- Two of these, with an idler between them, carry a robot's tool-turning drive across its bend joint, at a ratio of 1:1.
- Shafts: Ø12 mm, parallel and 87.5 apart, with the idler halfway. Each has a 4 mm wide key standing 1.5 proud, and a Ø20 shoulder.
- From the shoulder, the shaft ends after 15.5. An end screw with a Ø18 washer must clamp the gear.
- Room: 72 across the row and 23 deep from the shoulder to the cover, with screw heads included.
- Torque 8.5 N m at peak, both ways, at up to 3,500 rpm.
- Play here shows at the tool, though divided by 59.
- Runs in grease. The shop can hob teeth but not grind them.
- 800 gears a year.

With the idler halfway, each centre distance is 43.75 mm. Module 1.25 with 35 teeth gives exactly that, and a tip diameter of 46.25 fits the 72 mm room easily.

At 8.5 N m the tooth force is 8.5 / 0.0219 = 390 N. Over a 16 mm face the root bears 390 / (16 x 1.25 x 0.37) = 53 MPa, and the flanks about 450 MPa.

Quenched and tempered 42CrMo4 bears about 700 MPa on its flanks, so it would carry that pressure bare. But wear here becomes play at the tool, so the teeth need a hard surface, and a quench after hobbing would distort teeth we cannot grind. So I hob them in 42CrMo4 that is already quenched and tempered, and nitride them afterwards. Nitriding is cool enough to leave the flanks and their small backlash as cut.

The 16 mm width stands 0.5 past the shaft's end, so the washer presses on the gear and not on the shaft. The bore is a plain Ø12 with one keyway.

The model, in CadQuery:

```python
"""J6 gear."""

import math
import cadquery as cq

LEAD = 0.5  # lead-in chamfers
DRIVEN = 0.02  # by which the keyway is wider than the key's nominal width
BACKLASH = 0.03  # off each tooth, in modules


def polar(radius, degrees):
    return radius * math.cos(math.radians(degrees)), radius * math.sin(math.radians(degrees))


J6_MODULE, J6_TEETH, J6_FACE = 1.25, 35, 16  # of both gears and the idler
SMALL_KEY = (4, 4, 12, 2.5)
J6_SHAFT_D = 12


def spur_outline(module, teeth):
    """Involute teeth of 20 degrees; the first stands on +x."""
    pitch = module * teeth / 2
    base, tip, root = pitch * math.cos(math.radians(20)), pitch + module, pitch - 1.25 * module

    def half(r):
        involute = [math.sqrt(max((q / base) ** 2 - 1, 0)) - math.acos(min(base / q, 1)) for q in (pitch, r)]
        return math.degrees((math.pi / 2 - BACKLASH) * module / 2 / pitch + involute[0] - involute[1])

    step = 360 / teeth
    outline = cq.Workplane("XY").moveTo(*polar(root, -half(root)))
    for k in range(teeth):
        middle = k * step
        if k:
            outline = outline.lineTo(*polar(root, middle - half(root)))
        outline = (
            outline
            .threePointArc(polar(pitch, middle - half(pitch)), polar(tip, middle - half(tip)))
            .lineTo(*polar(tip, middle + half(tip)))
            .threePointArc(polar(pitch, middle + half(pitch)), polar(root, middle + half(root)))
        )
    return outline.close()


def tip_diameter(module, teeth):
    return module * (teeth + 2)


J6_KEYWAY = (SMALL_KEY[0] + DRIVEN, J6_SHAFT_D / 2 + SMALL_KEY[1] - SMALL_KEY[3] + 0.3)

# half section of the blank; its outer chamfers run on past the tooth tips
bore, tip = J6_SHAFT_D / 2, tip_diameter(J6_MODULE, J6_TEETH) / 2
blank = (
    cq.Workplane("XZ")
    .polyline([
        (bore + LEAD, 0),
        (tip - LEAD, 0),
        (tip + LEAD, 2 * LEAD),
        (tip + LEAD, J6_FACE - 2 * LEAD),
        (tip - LEAD, J6_FACE),
        (bore + LEAD, J6_FACE),
        (bore, J6_FACE - LEAD),
        (bore, LEAD),
    ])
    .close()
    .revolve(360, (0, 0), (0, 1))
)

width, reach = J6_KEYWAY
keyway = cq.Workplane("XY").box(reach, width, 40, centered=(False, True, False))

gear = blank.intersect(spur_outline(J6_MODULE, J6_TEETH).extrude(40)).cut(keyway)

result = gear
```
